One of two round rails that guide the tool carriage of a pipe threading machine; this one also gives the feed pinion something to climb along. Take lengths from its lower end. A support holds the first 18 mm in a 30 mm bore. The headstock holds it from 365 mm on, in 30 mm bores that end at 500 mm, with a set screw. Between them a carriage sleeve with a 30 mm bore slides on it. The pinion has 17 teeth of module 2, is 16 mm wide, and its axis crosses 30 mm below the rail's axis, travelling from 112 to 227 mm. The sleeve's leading face must be stopped at about 262 mm, from above. Cutting torque pushes the rail up or down with 1.1 kN anywhere along the span, and the pinion pushes along it with up to 650 N. Oil and chips fall on it. 1,500 a year.

A separate rack would need screws and its own alignment, so the teeth are cut straight into the bar. It is C45, turned, toothed, drilled and ground last to 29.94 mm, for 0.06 mm of play in the sleeve. Grinding last also trues up any bend left by cutting one side only.

The pinion's pitch radius is 17 mm, so the pitch line lies 13 mm from the rail's axis. There the round bar gives teeth 15 mm long. Twenty-three gaps, centred from 96 to 235 mm, cover the travel and the pinion's reach at each end. They leave 10.5 mm from axis to tooth floor. With 1.1 kN at the middle of the 347 mm span, this section sees about 47 MPa, which is low for C45.

The bar is 496 mm long, which puts 131 mm in the headstock. A tapped M6 hole on top, at 266.6 mm, takes a cap screw whose 10 mm head stops the sleeve.

The part in CadQuery (millimetres):

```python
"""Rack rail."""

import math
import cadquery as cq

RAIL_D = 30
RAIL_X = -4
RAIL_L = 496
BACKLASH = 0.15
STROKE = (-22, 93)
FAR_END = 165
RACK = 2
FEED_X = 130
RACK_PITCH, RACK_GAPS = RAIL_D / 2 - RACK, range(-6, 17)
THREAD = {6: 1}


def tan(angle):
    return math.tan(math.radians(angle))


def make_plain_rail():
    return cq.Workplane("XY").circle((RAIL_D - 0.06) / 2).extrude(RAIL_L).faces("|Z").edges().chamfer(1)


def blind_tap(at, d, depth):
    """A tapped hole along -Y; a blind thread is drilled three pitches deeper."""
    thread = cq.Workplane("XZ", origin=at).circle(d / 2).extrude(depth)
    core = cq.Workplane("XZ", origin=at).circle((d - THREAD[d]) / 2).extrude(depth + 3 * THREAD[d])
    return thread.union(core)


STOP_X = FAR_END + STROKE[1] + 4.6


def gap(depth):
    return math.pi * RACK / 4 + BACKLASH / 4 - depth * tan(20)


top, root = -RACK, 1.25 * RACK
gaps = cq.Workplane(cq.Plane(origin=(0, -RACK_PITCH, FEED_X - RAIL_X), xDir=(0, 0, 1), normal=(-1, 0, 0)))
for k in RACK_GAPS:
    x = k * math.pi * RACK
    gaps = gaps.polyline(
        [(x + gap(top), top), (x + gap(root), root), (x - gap(root), root), (x - gap(top), top)]
    ).close()
gaps = gaps.extrude(RAIL_D, both=True)

rail = make_plain_rail().cut(gaps).cut(blind_tap((0, RAIL_D / 2, STOP_X - RAIL_X), 6, 10))

result = rail
```
